- Left and right walls of a 170 kg benchtop instrument's frame. Datum: y from the front face, z from the bench, in mm.
- Screws enter the edges from the base (top z = 30; y = 120, 430, 740), front frame (back y = 62; z = 60, 335, 610), rear panel (y = 798; z = 70, 450, 830) and roof (underside z = 923; y = 360, 690).
- Inside: deck, M4 threads at z = 281, y = 114, 394, 674; rear wall, M5 threads at y = 723, z = 70, 330, 590, 850.
- Outside: 25 mm cover posts at y = 100 and 690, z = 70, 530, 620; also (440, 840), (690, 840), (700, 173).
- A 120 N gas spring's M6 pin at (256, 835).
- Hood and roof edges fold down to z = 904 near y = 300; the hood swings there.
- Pressing tips loads deck and front frame with 480 N at most.
- 300 a year.

Nearly every large part of the frame meets this one, so it must be flat and its holes must agree. It is laser-cut from 6061-T6 plate, drilled and tapped in a jig, and anodised. A welded tube frame would need machining to give such faces.

The plate is 10 mm thick because eleven M4 threads enter its edges; they leave 3 mm of metal on each side. The edge threads lie in the middle of the thickness and all other holes go through. One part therefore fits left and right.

Six windows with 25 mm corners remove 310,000 mm² × 10 mm, or 8.4 kg. The strips between them follow the joints: an 85 mm band carries the deck's screws, and the strips in front of and behind the windows carry all the cover posts but one.

The top edge lies at z = 923 under the roof. In front of y = 310 it steps down to 870, clear of the folded edges and of the hood's swing. The gas spring's pin screws into an M6 thread through the full thickness.

The model, in CadQuery:

```python
"""Side frame."""

import cadquery as cq

DEPTH = 800
TOP = 925
SKIN = 2
REAR_R = 20
HOOD_Y = 300
PORT_AT = (718, 173)
PORT_POST = (700, PORT_AT[1])
HOOD_STAY = ((256, 835), (30, 700))
FRAME_X, PLATE, WALL = 580, 8, 10
BASE_Z, DECK_Z, FRONT_Y, WALL_Y, REAR_Y = 30, 285, 54, 718, DEPTH - SKIN
DECK_Y = FRONT_Y + PLATE
PITCH = {3: 0.5, 4: 0.7, 5: 0.8, 6: 1, 8: 1.25}  # metric coarse
CLEAR = {3: 3.4, 4: 4.5, 5: 5.5, 6: 6.6}
RIGHT = (1, 0, 0)
FRONT = (0, -1, 0)
BACK = (0, 1, 0)
DOWN = (0, 0, -1)
UP = (0, 0, 1)


def grid(du, dv, at=(0, 0), nu=2, nv=2):
    return [(at[0] + du * (i - (nu - 1) / 2), at[1] + dv * (j - (nv - 1) / 2)) for i in range(nu if du else 1) for j in range(nv if dv else 1)]


BASE_SCREWS = grid(2 * FRAME_X + WALL, 310, (0, 430), nv=3) + grid(600, 0, (0, FRONT_Y + PLATE / 2))
FRONT_SCREWS = grid(2 * FRAME_X + WALL, 275, (0, 335), nv=3)
DECK_SCREWS = grid(280, 0, (394, DECK_Z - PLATE / 2), nu=3)
WALL_SCREWS = grid(0, 260, (WALL_Y + WALL / 2, 460), nv=4)
LOWER_POSTS, UPPER_POSTS = grid(590, 460, (395, 300)), [(100, 620), (690, 620), (440, 840), (690, 840)]
ROOF_SCREWS, REAR_SCREWS = grid(2 * FRAME_X + WALL, 330, (0, 525)), grid(2 * FRAME_X + WALL, 380, (0, 450), nv=3)


def holes(body, points, d):
    """Holes through the wall at points (y, z)."""
    return body.cut(cq.Workplane("YZ").pushPoints(points).circle(d / 2).extrude(WALL, both=True))


def tapped(body, way, spots, size, depth):
    """Blind threads, drilled three pitches deeper."""
    for spot in spots:
        plane = cq.Plane(origin=spot, xDir=RIGHT, normal=way)
        for d, deep in ((size - PITCH[size], depth + 3 * PITCH[size]), (size, depth)):
            body = body.cut(cq.Workplane(plane).circle(d / 2).extrude(-deep))
    return body


top = TOP - SKIN
p = (
    cq.Workplane("YZ")
    .polyline([(DECK_Y, BASE_Z), (REAR_Y, BASE_Z), (REAR_Y, top), (HOOD_Y + 10, top), (HOOD_Y + 10, 870), (DECK_Y, 870)])
    .close()
    .extrude(WALL / 2, both=True)
)
for y, z, r in ((REAR_Y, top, REAR_R), (HOOD_Y + 10, 870, 10), (DECK_Y, 870, 10)):
    p = p.edges("|X").edges(cq.selectors.NearestToPointSelector((0, y, z))).fillet(r)

for y0, y1 in ((125, 380), (410, 665)):
    for z0, z1 in ((70, 240), (325, 590), (630, 810)):
        window = (
            cq.Workplane("YZ")
            .center((y0 + y1) / 2, (z0 + z1) / 2)
            .rect(y1 - y0, z1 - z0)
            .extrude(WALL, both=True)
            .edges("|X")
            .fillet(25)
        )
        p = p.cut(window)

p = holes(p, DECK_SCREWS + LOWER_POSTS + UPPER_POSTS + [PORT_POST], CLEAR[4])
p = holes(p, WALL_SCREWS, CLEAR[5])
p = holes(p, [HOOD_STAY[0]], 6)

for way, spots in (
    (DOWN, [(0, y, BASE_Z) for x, y in BASE_SCREWS if x > FRAME_X]),
    (FRONT, [(0, DECK_Y, z) for x, z in FRONT_SCREWS if x > FRAME_X]),
    (UP, [(0, y, top) for x, y in ROOF_SCREWS if x > FRAME_X]),
    (BACK, [(0, REAR_Y, z) for x, z in REAR_SCREWS if x > FRAME_X]),
):
    p = tapped(p, way, spots, 4, 11)

result = p
```
